This piece carries the outer rear of an equipment pod on the track frame. Datum: the lower rear frame bolt, x rearward, z up.

- M12 frame bolts: (0, 0), (0, 110), (-415, -15).
- The pod's rail rests on it at z 229.5. A drive chain pulls the rail down with up to 6.2 kN at x 168.
- A box post, 70 mm wide, stands against its outer face at x 0.
- Wall screws, M5: x 45, at z -85, 60 and 222.
- A door latch turns at (-120, -58). Its 36 mm tongue swings rearward and must catch behind this piece.
- A door-stay lug, 30 mm high, meets an edge at x -441, z 55.
- Door-hinge nuts, 10 mm across flats, sit in its plane at x -153 and -117, z 224.

There is 5 mm of depth between track side and wall. Mud and rain. 300 a year.

Everything lies in one 5 mm plane, so this is a single laser-cut plate. I choose S355 because the chain load is high and the depth is fixed.

A 110 mm wide leg takes the two rear bolts. Behind it a gusset runs out under the rail to x 250, past the chain. At the leg's edge it is about 89 mm deep: 6.2 kN x 113 mm = 700 N m, on 5 x 89² / 6 = 6,600 mm³, gives 106 MPa.

A 40 mm leg takes the third bolt, and a triangulated brace joins the two. Its top edge is at z 215.5, below the hinge nuts.

An ear 28 mm high reaches to x -99, so the latch tongue overlaps it by 15 mm. A small step on the front leg meets the stay lug. Bolt holes are 13.5 mm, and the wall screws are tapped M5 in the plate. Two 52 x 64 mm windows save weight.

The model, in build123d:

```python
"""Rear stem. x runs rearward and z up, as in the brief, but the brief's datum, the lower rear frame bolt, lies here at x 420, z 245."""

import math
from build123d import *

CLEAR = {4: 4.5, 5: 5.5, 6: 6.6, 8: 9, 10: 11, 12: 13.5, 14: 15.5}  # clearance holes
AXLE_Z = 300
SIDE_T = 5
FLOOR_Z = 476.5
BOLT_Z = 495
POST_X = (-390, 420)
STEM_W, STEM_Z, MID_X, MID_Z, MID_W, MID_END, STUB_Z = 110, 145, 5, 230, 40, 202, (245, 355)
STUBS = [(x, z) for x in POST_X for z in STUB_Z] + [(MID_X, MID_Z)]
BRACE_W, BRACE_Z, BRACE_END = 28, 372, 670  # the rear stem's brace carries the final chain's pull
STEM_TOP = FLOOR_Z - 2
WALL_SCREW_Z, WALL_SCREW_X = (160, 305, 467), 45
REAR_SCREWS = [(715, BOLT_Z)] + [(POST_X[1] + WALL_SCREW_X, z) for z in WALL_SCREW_Z]
DOOR_MID = sum(POST_X) / 2
DOOR_LATCHES = [(DOOR_MID + dx, 187) for dx in (-285, 285)]
KEEPER_GAP = 21
KEEPER_H = 28
DOOR_STAY_X = MID_X - 31
DOOR_STAY_Z = (440, 300)
LUG_H = 30
CUT = Mode.SUBTRACT


def holes(d, spots):
    """Round holes in the open sketch."""
    with Locations(*spots):
        Circle(d / 2, mode=CUT)


def oblong(x0, y0, x1, y1, radius=0, mode=Mode.ADD):
    """A rectangle between two corners, in the open sketch."""
    with Locations(((x0 + x1) / 2, (y0 + y1) / 2)):
        RectangleRounded(abs(x1 - x0), abs(y1 - y0), radius, mode=mode) if radius else Rectangle(abs(x1 - x0), abs(y1 - y0), mode=mode)


def stem_outline(x, width, end):
    """Carries a rail on the stubs of the track frame; in the open sketch."""
    oblong(x - width / 2, end, x + width / 2, STEM_TOP)


def keeper_ear(k):
    x, z = DOOR_LATCHES[k]
    oblong(POST_X[k], z - KEEPER_H / 2, x - math.copysign(KEEPER_GAP, x - POST_X[k]), z + KEEPER_H / 2)


def stem_windows(*spots):
    with Locations(*spots):
        RectangleRounded(52, 64, 10, mode=CUT)


edge, under = POST_X[1] - STEM_W / 2, STEM_TOP - 14  # the brace passes under the nuts of the door's hinge
with BuildSketch() as opening:
    Polygon((MID_X + 130, under - 18), (edge, BRACE_Z + 8), (edge, under - 18), align=None)
    fillet(opening.vertices(), 6)
with BuildPart() as stem:
    with BuildSketch(Plane.XZ) as outline:
        stem_outline(POST_X[1], STEM_W, STEM_Z)
        stem_outline(MID_X, MID_W, MID_END)
        Polygon((MID_X, under), (MID_X, under - BRACE_W), (POST_X[1], BRACE_Z - BRACE_W), (POST_X[1] + 20, BRACE_Z), (BRACE_END, under), (BRACE_END, STEM_TOP), (edge, STEM_TOP), (edge, under), align=None)
        keeper_ear(1)
        fillet(outline.vertices(), 6)
        oblong(DOOR_STAY_X + SIDE_T, DOOR_STAY_Z[1] - LUG_H / 2, MID_X, DOOR_STAY_Z[1] + LUG_H / 2)
        add(opening.sketch, mode=CUT)
        stem_windows(*[(POST_X[1], z) for z in (STUB_Z[0] - 54, AXLE_Z)])
        holes(CLEAR[12], STUBS[2:])
        holes(5, REAR_SCREWS[1:])
    extrude(amount=SIDE_T / 2, both=True)

result = stem.part
```
